The legs of a small walking robot are stacked from open cubes, 76 mm a side. This part is one wall of a cube; four alike close it around two end plates. Datum: middle of the wall, x across the leg, y along it.

- End plates, 1.9 mm thick, have their outer faces at y = ±38. Each offers a tab 5 mm wide, centred at x = +4.6 on top and −4.6 below.
- Neighbouring walls meet this one at right angles at x = ±38.
- On the tab's side of the middle, the wall may stand up to 1.9 mm past y = ±38; on the other side the next cube's wall may stand as far inside y = ±38, and needs room there.
- Equipment bolts on by four M3 screws at 27 mm from the middle, on both axes.
- After closing, a circuit board 30 mm wide and 12 mm tall must still go in through a wall.
- Leg bending of 10 N m pulls or pushes the wall with 135 N along y.
- Indoors; 120 a year.

A 135 N load and a board that must pass through call for an open frame. I laser-cut it from 1.52 mm 6061-T6, tumble it and tin it for soldering.

Four struts form a diamond between corner pads 18 mm wide, which hold the screws. Each strut takes 135/√2 = 95 N, or 24 MPa on 2.6 x 1.52 mm. A diamond alone would spread or close under load, so a 4 mm bar ties the side pads. An upright second bar would block the board, so there is none; 20 mm stays open above the first.

The end plates' tabs sit in closed mortises with 0.2 mm play. Each mortise lies in a lug that stands 1.6 mm past the edge. Its 1.5 mm outer strip bends at about 150 MPa, taken as an evenly loaded simple beam, against 240 at yield. One side edge has a 6 mm tab and the other its notch, so one shape serves all round. Nothing is fastened to the strut eyes or the eight 2.2 mm holes here. But an eye's 3.6 mm hole cuts its strut through, so the 95 N runs round the eye: about 115 MPa at the hole's edge, taken as a ring pulled at two points, and still well under yield.

The part in CadQuery (millimetres):

```python
"""Spacer side."""

import math
import cadquery as cq

CELL = 76
HALF = CELL / 2
SHEET = 1.52
PLATE = 1.9
TAB, TAB_PLAY = 6, 0.2
LUG, LUG_W, LOCK_TAB = 1.6, 8.8, 5  # a side's lug stands so far over the cell's face, and shuts an end's tab in
LUG_AT = LUG_W / 2 + TAB_PLAY  # off the middle, so that the lugs of stacked cells pass each other
BOLT_R = 27  # every cell face takes four M3 screws on this radius
M3_CLEAR = 3.4
NODE, NODE_IN = 14, 22.5  # a corner pad's usual width (this wall's is SPACER_NODE), and how near it comes to the middle
SPACER_NODE, SPACER_RIB, SPACER_RIB_AT, SPACER_BAR = 18, 2.6, 41, 4
EYE_D, EYE_HOLE = 7.5, 3.6


def diamond(rib, at, node):
    """Four struts between four corner pads, on a cell's face."""
    frame = (
        cq.Workplane("XY")
        .polarArray(at / math.sqrt(2), 45, 360, 4)
        .slot2D((at - 10) * math.sqrt(2) + rib, rib, 90)
        .extrude(SHEET)
    )
    pad = (
        cq.Workplane("XY")
        .polyline([(NODE_IN, -3), (NODE_IN + 4, -node / 2), (HALF, -node / 2), (HALF, node / 2), (NODE_IN + 4, node / 2), (NODE_IN, 3)])
        .close()
        .extrude(SHEET)
    )
    for angle in (0, 90, 180, 270):
        frame = frame.union(pad.rotate((0, 0, 0), (0, 0, 1), angle))
    return frame


def barred_diamond(rib, at, node):
    """A diamond with an eye on each strut, and a bar from pad to pad."""
    strip = cq.Workplane("XY").rect(2 * BOLT_R, SPACER_BAR).extrude(SHEET)
    eyes = cq.Workplane("XY").rarray(at, at, 2, 2).circle(EYE_D / 2).extrude(SHEET)
    return (
        diamond(rib, at, node)
        .union(strip)
        .union(eyes)
        .rarray(at, at, 2, 2)
        .circle(EYE_HOLE / 2)
        .cutThruAll()
    )


def with_lugs(frame, *angles):
    """A side with a closed mortise for a cell end's tab at each angle, so that a pull goes through metal and the solder only fills the play."""
    near, far = LUG_W / 2 - LUG_AT, -LUG_W / 2 - LUG_AT
    lug = (
        cq.Workplane("XY", origin=(HALF, 0, 0))
        .polyline([(LUG, near), (-9, near), (-9, -NODE / 2), (-5, far), (LUG, far)])
        .close()
        .extrude(SHEET)
    )
    # room for the next cell's lug
    room = (
        cq.Workplane("XY", origin=(HALF, 0, 0))
        .polyline([(-PLATE, near), (LUG, near), (LUG, 12), (-PLATE, 12)])
        .close()
        .extrude(SHEET)
    )
    mortise = (
        cq.Workplane("XY", origin=(HALF, 0, 0))
        .center(-PLATE / 2, -LUG_AT)
        .rect(PLATE + TAB_PLAY, LOCK_TAB + TAB_PLAY)
        .extrude(SHEET)
    )
    for angle in angles:
        axis = (0, 0, 0), (0, 0, 1)
        frame = (
            frame.union(lug.rotate(*axis, angle))
            .cut(room.rotate(*axis, angle))
            .cut(mortise.rotate(*axis, angle))
        )
    return frame


side = with_lugs(barred_diamond(SPACER_RIB, SPACER_RIB_AT, SPACER_NODE), 90, 270)

# What a pad's edge loses to leave a tab.
shoulder_at = (24 + TAB) / 4
side = (
    side.pushPoints([(HALF, -shoulder_at), (HALF, shoulder_at)])
    .rect(2 * SHEET, (24 - TAB) / 2)
    .cutThruAll()
)

# What a pad's edge loses to take the next frame's tab.
side = side.pushPoints([(-HALF, 0)]).rect(2 * SHEET, TAB + TAB_PLAY).cutThruAll()

result = (
    side.polarArray(BOLT_R, 0, 360, 4)
    .circle(M3_CLEAR / 2)
    .cutThruAll()
    .rarray(2 * (HALF - 6.5), 10, 2, 2)
    .circle(1.1)
    .cutThruAll()
    .rarray(10, 2 * (HALF - 6.5), 2, 2)
    .circle(1.1)
    .cutThruAll()
)
```
